- Slide bearing in the mouth of a square telescopic column, one on each face.
- Inner tube: 202 square with 8 mm corner chamfers, anodised aluminium; it slides up and down at up to 50 mm/s.
- Outer tube: 212 bore with 14 mm corner chamfers. The gap is 5 mm nominal and varies with the extrusions, by up to 1 mm either way; 0.03 mm of play is wanted.
- The outer wall is weak under T-slots, the outermost reaching 75 mm from the face's middle.
- Two threaded pins with 8 mm ends, 3 long, reach in at ±45 mm and hold the pad in place.
- Load on one face: up to 8.7 kN in a hard stop.
- Grease and card dust; 600 pieces a year.

Where the pad presses matters more than how hard. Behind the T-slots the wall would flex, so the back touches only on two feet, from 76 to 89 mm off the middle. That is past the last slot and just inside the bore's chamfer.

Each foot is 36 × 13 mm, so 8.7 kN makes 9 MPa, which acetal stands well. Acetal also slides on the anodised tube with little grease.

The body is 182 × 40 × 3.5 mm, inside the flat of the moving tube's face. The feet are milled 2.7 mm high. Being small, they are quickly faced to the gap measured on each column; in the nominal gap 1.47 mm of them stays, which fills it but for 0.03 mm. Facing can only lower them, so a 4 mm body with feet of 0.97 mm, which fills the nominal gap as well, would be 1 mm too thin in a 6 mm gap. In a 4 mm gap a 4 mm body alone is too thick, and no feet would be left to keep the load off the slots. With the 3.5 mm body, facing leaves feet of 0.47 mm in the narrowest gap and 2.47 mm in the widest, where the cutter still has 0.23 mm to take off. The pins' 3 mm ends stop 0.5 mm short of the sliding face. Two 8.2 mm holes take the pins' ends, which carry no bearing load. The pad is milled from sheet, feet up, so thickness and feet come from one setting.

CAD program (CadQuery, mm):

```python
"""Mouth pad. z = 0 slides on the inner tube. Its feet bear at the outer tube's corners and are faced to the measured gap; the threaded pins only keep it in place."""

import cadquery as cq

PAD_H = 40
PAD_T = 3.5
PAD_LIFT = 2.7  # the feet as milled; facing leaves 0.47 to 2.47 of them, for gaps of 4 to 6
MOUTH_PAD_W, PAD_FOOT_W, PAD_FOOT_IN = 182, 13, 2  # the pads in the outer tube's mouth stand on a foot at each end, beyond the last T-slot
DOG_D = 8
PAD_TOP = {"Outer": 45}


feet = (
    cq.Workplane("XY", origin=(0, 0, PAD_T))
    .rarray(1, MOUTH_PAD_W - 2 * PAD_FOOT_IN - PAD_FOOT_W, 1, 2)
    .box(PAD_H - 2 * PAD_FOOT_IN, PAD_FOOT_W, PAD_LIFT, centered=(True, True, False))
    .edges("|Z")
    .fillet(2)
)

result = (
    cq.Workplane("XY")
    .box(PAD_H, MOUTH_PAD_W, PAD_T, centered=(True, True, False))
    .edges("|Z")
    .fillet(4)
    .faces(">Z")
    .workplane(origin=(0, 0, PAD_T))
    .pushPoints([(0, s * PAD_TOP["Outer"]) for s in (-1, 1)])
    .hole(DOG_D + 0.2)
    .union(feet)
)
```
